Background: in an AGV's deck lift, two rocking shafts turn together and raise four corners equally. This is the body of each shaft, and all its levers are fixed to it for good. 600 a year. Datum: mid-length.

- It turns through 60° on a fixed 25 mm axle, between side plates 316 mm apart.
- Bearings: a bush in each end, 28 mm outside and 15 long, with a flange 1.5 thick. Keep at least 1 mm of free play at each end, since the plates are welded.
- Levers, centred between 65 and 147 mm out on either side, have 42.2 mm bores. A tongue in each, 6.15 wide, reaches in to 18.7 mm from the axis and must set its angle.
- Torque up to 314 N m, between levers 181 mm apart; bending up to 300 N m.
- Twist may shift a lever's end, at 60 mm radius, by 0.3 mm at most.
- Bush seats must be true once the levers are on.

Twist decides the section. Thick S355 tube, 42 outside and 26 inside, has a polar moment of 260,600 mm⁴. Over 181 mm, 314 N m turns it by 0.0027 rad, which moves a lever's end 0.16 mm. Torsion is about 42 MPa at the reduced diameter under the keyway, and bending about 80.

The 26 mm bore clears the axle by half a millimetre all round. Each end opens to a 28 mm seat 16 deep, 1 mm deeper than the bush, so the flange always seats. The length is 310.6 mm: the gap between the plates, less two flanges and 1.2 mm of float at each end.

A keyway 6.35 wide and 2.5 deep runs the whole length. Every lever slides on from an end and finds its angle from the same groove, but only roughly: the tongue has 0.1 mm of play on each side, and the bore lets the lever shift another 0.1 mm on the tube. Together that is 0.2 mm, about 20 mm from the axis, or 0.6 mm either way at a lever's end. The levers work in pairs, each with a 16 mm pin through both ends that has only 0.04 mm of play. So a straight bar, as thick as the pins, goes through the ends of all levers that share an angle, and stays there while they are welded. The levers slide on over tube and bar from the middle outward, and each is welded on its outer face before the next one hides it.

The tube is faced and rough-bored on a lathe. The levers are welded on, and the seats are bored to size afterwards, when the heat has done its work.

CAD program (CadQuery, mm):

```python
"""Cross tube."""

import cadquery as cq

LEAD = 0.5  # lead-in chamfer
FLOAT = 1.2  # end play, each way, between welded plates
BUSH_D = 28
BUSH_L = 15
BUSH_LIP = 1.5
TUBE_D = 42
TUBE_BORE = 26
BUSH_SEAT = BUSH_L + 1
SIDE_Y = 158
KEYWAY_W = 6.35
KEYWAY_DEPTH = 2.5
TUBE_L = 2 * (SIDE_Y - BUSH_LIP - FLOAT)


def turned(profile):
    """A solid of revolution about z from points (radius, z)."""
    return cq.Workplane("XZ").polyline(profile).close().revolve(360, (0, 0, 0), (0, 1, 0))


def bushed_tube(length, *waist):
    """A tube with a 28 H7 seat for a flanged bush in each end."""
    half = [
        *waist,
        (BUSH_D / 2, length / 2 - LEAD),
        (BUSH_D / 2 + LEAD, length / 2),
        (TUBE_D / 2 - LEAD, length / 2),
        (TUBE_D / 2, length / 2 - LEAD),
    ]
    return turned(half + [(r, -z) for r, z in reversed(half)])


tube = bushed_tube(TUBE_L, *((d / 2, TUBE_L / 2 - BUSH_SEAT) for d in (TUBE_BORE, BUSH_D)))
keyway = cq.Workplane("XY").box(KEYWAY_W, 2 * KEYWAY_DEPTH, TUBE_L).translate((0, -TUBE_D / 2, 0))

result = tube.cut(keyway)
```
